Cables rise through the middle of a robot's oil-filled first joint, and a fixed tube must keep them apart from the oil. Heights count from the floor of a 5 mm deep oil sump in the cast base. Below that floor is a 58 H7 hole through 20 mm of iron. A reducer with a 62 mm bore surrounds the tube from 5 mm upward. A lip seal for a 58 mm shaft runs on it between 125 and 133 mm, at up to 33 rpm, and the turning column ends at 149 mm. After its edges are covered, the tube must leave 45 mm clear for the cables. The yearly need is 1000.

The seal and the hole both ask for 58 mm outside. A 52 mm bore leaves a 3 mm wall and room for plastic edge bushes; 1.5 mm chamfers at both mouths ease them in.

The tube is turned from heavy C45 tube. The seal needs a round, smooth running surface, and turning leaves a fine spiral that would pump oil past the lip. So the tube is plunge-ground from 120 to 138 mm, without feed along it, to Ra 0.2 to 0.8 µm. Its lowest 18 mm are 0.09 mm oversize and pressed into the base, which holds the tube and closes the joint against oil without a thread or weld.

A 66 mm collar sits on the sump floor and sets the height. It is 4.5 mm high, which keeps it 0.5 mm below the reducer. Above it the tube runs 2 mm clear of the reducer's bore all round. It ends at 150 mm, 1 mm above the column, so that the cables don't touch the column's edge.

The seal has to slide over this upper end, and its lip needs a slope that starts at about 54 mm. The tube's 0.5 mm chamfer starts only at 57 mm and would cut the lip. The bore's chamfer is already 55 mm wide, so the wall has no room for a longer slope. The column is therefore fitted over a thin sleeve that widens from 54 to 59 mm, and so still passes the reducer's bore. It covers the end while the column goes on, and is then drawn off upward and used for the next robot.

The part in build123d (millimetres):

```python
"""Cable tube."""

from build123d import *

LEAD = 0.5  # lead-in chamfer of seats, spigots and shaft ends


def outline(plane, points):
    """A sketch through corners (u, v) or (u, v, radius)."""
    with BuildSketch(plane) as sketch:
        Polygon(*[p[:2] for p in (points if sum(a[0] * b[1] - a[1] * b[0] for a, b in zip(points, [*points[1:], points[0]])) > 0 else points[::-1])], align=None)
        for u, v, radius in (p for p in points if len(p) > 2):
            fillet(sketch.vertices().sort_by_distance((u, v, 0))[0], radius)
    return sketch.sketch


def lengthwise(plane):
    """The sketch plane (radius, height) through a face's axis."""
    return Plane(plane.origin, x_dir=plane.x_dir, z_dir=-plane.y_dir)


def turn(points, plane=Plane.XY, mode=Mode.ADD):
    """Revolves corners (radius, height) about the plane's axis."""
    return revolve(outline(lengthwise(plane), points), Axis(plane.origin, plane.z_dir), mode=mode)


def stepped(start, *steps, inside=False, lead=LEAD):
    """The line (radius, height) of a shaft or a bore from steps (diameter, up to), with a lead-in at both ends."""
    line, way = [], lead if inside else -lead
    for d, end in steps:
        line += [(d / 2, start), (d / 2, end)]
        start = end
    (r0, z0), (r1, z1) = line[0], line[-1]
    return [(r0 + way, z0), (r0, z0 + lead), *line[1:-1], (r1, z1 - lead), (r1 + way, z1)]


def lathe(outer, inner=None):
    turn(outer + (inner or [(0, outer[0][1]), (0, outer[-1][1])])[::-1])


DECK_Z = 183
TUBE_D, TUBE_BORE, TUBE_COLLAR = 58, 52, 66
SUMP_DEPTH = 5
PLATE_TOP = 326
TUBE_OUTER = stepped(-18, (TUBE_D + 0.09, 0), (TUBE_COLLAR, SUMP_DEPTH - 0.5), (TUBE_D, PLATE_TOP + 2 + SUMP_DEPTH - DECK_Z))  # the oil drains over the collar
TUBE_INNER = stepped(-18, (TUBE_BORE, TUBE_OUTER[-1][1]), inside=True, lead=1.5)

# Plunge-ground from 120 to 138 to Ra 0.2 to 0.8 µm for the seal, which goes on over a fitting sleeve
with BuildPart() as tube:
    lathe(TUBE_OUTER, TUBE_INNER)

result = tube.part
```
